A floor stand holds the air filter line of a silo-cleaning rig at two posts, and this part joins the pipe's clamp to the top of one of them. The post is a 25 mm square steel tube, and the clamp has a 30 × 62 mm base with two M6 screws 44 mm apart, put in from above. The part carries half of a 5 kg air line, and tugs on the supply hose of perhaps 200 N, 22 mm above its top. It lives outdoors on roofs, and 40 are wanted each year.

The clamp's base is wider than the post, so a flat plate has to bridge them. At 36 × 68 mm it shows 3 mm all round the clamp.

Its two threads lie 22 mm each side of the middle. The post reaches only 12.5 mm, so the screws come out beside it and miss both tube and weld. Tapping the plate saves loose nuts under it.

A thickness of 6 mm gives the M6 threads one full diameter in steel. It is also stiff enough: a 200 N tug makes under 6 N m at the post's weld.

I have it laser-cut from S235, which welds to the steel post, with 5 mm corner radii so that it does not catch hands or hoses. The holes are drilled and tapped, and the stand is painted after welding.

The part in CadQuery (millimetres):

```python
"""Post cap."""

import cadquery as cq

SHELF_T = 6
PIPE_CLAMP_SCREWS = 44

thickness = SHELF_T
radius = 5

result = (
    cq.Workplane("XY")
    .rect(36, 68)
    .extrude(thickness)
    .edges("|Z")
    .fillet(radius)
    .faces(">Z")
    .workplane(origin=(0, 0, thickness))
    .rarray(1, PIPE_CLAMP_SCREWS, 1, 2)
    .hole(6)
)
```
